- Two of these carry a robot's camera-and-mirror tower over an air bottle, one on each side.
- Datum: the top of the base plate, below the bottle's axis; x across, y along the bottle.
- Below: a 12 mm base plate with M6 × 25 countersunk screws at x = ±61.5, y = ±45 mm.
- Above: a 15 mm tower disc with M6 × 30 screws at the same places.
- Bottle: 72 mm across; with its clips it reaches 75 mm up. The tower should stand no higher than it must.
- Clips: their feet spread to x = ±56 and begin at y = ±67.
- Load: about 1.7 kg of tower, shaken at 2 g. Sway blurs the picture.
- 60 a year.

Sway matters more than strength here, so each side gets a solid slab instead of posts. The slab is 124 mm long, which ends 5 mm short of the bottle clips at both ends. It is 76 mm high and leaves 1 mm over the clips.

The thickness follows from the screws. An M6 thread in the edge of a 15 mm slab keeps 4.5 mm of material on each side. The inner face then stands 54 mm from the middle, well clear of the bottle.

I mill it from acetal plate. It machines cleanly, takes threads and is light for such a bulky block. Top and bottom faces are milled parallel, since they set the tower upright. Each has two threads 17 mm deep, so the 15 mm and 13 mm of screw that enter do not reach the bottom. The block is symmetrical and fits either side, either way up.

The model, in build123d:

```python
"""Tower cheek. The origin is the middle of its own underside, which stands at x = 61.5 or -61.5 from the brief's datum."""

from build123d import *

PITCH = {3: 0.5, 4: 0.7, 5: 0.8, 6: 1, 8: 1.25, 10: 1}  # M10 is a fine thread
CHEEK_THREAD = 17
CHEEK_T = 15
CHEEK_L = 124
CHEEK_H = 76
CHEEK_SCREW = 45
SIDES = (-1, 1)
ON_BASE = (Align.CENTER, Align.CENTER, Align.MIN)
HANGING = (Align.CENTER, Align.CENTER, Align.MAX)


def behind(places, depth):
    """The same holes seen from the far side of the work."""
    return [p * Pos(0, 0, -depth) * Rot(180, 0, 0) for p in places]


CHEEK_BOLTS = [Pos(0, s * CHEEK_SCREW, CHEEK_H) for s in SIDES]


def holes(places, d, depth, home=Location()):
    with Locations(*[home.inverse() * p for p in places]):
        Cylinder(d / 2, depth, align=HANGING, mode=Mode.SUBTRACT)


def drilled(places, d, depth, home=Location()):
    """Blind holes that end in the drill's point."""
    holes(places, d, depth, home)
    with Locations(*[home.inverse() * p for p in behind(places, depth)]):
        Cone(d / 2, 0, 0.3 * d, align=ON_BASE, mode=Mode.SUBTRACT)


def tapped(places, size, depth, home=Location()):
    """Blind threads, drilled three pitches deeper."""
    holes(places, size, depth, home)
    drilled(places, round(size - PITCH[size], 1), depth + 3 * PITCH[size], home)


with BuildPart() as cheek:
    Box(CHEEK_T, CHEEK_L, CHEEK_H, align=ON_BASE)
    tapped(CHEEK_BOLTS + behind(CHEEK_BOLTS, CHEEK_H), 6, CHEEK_THREAD)

result = cheek.part
```
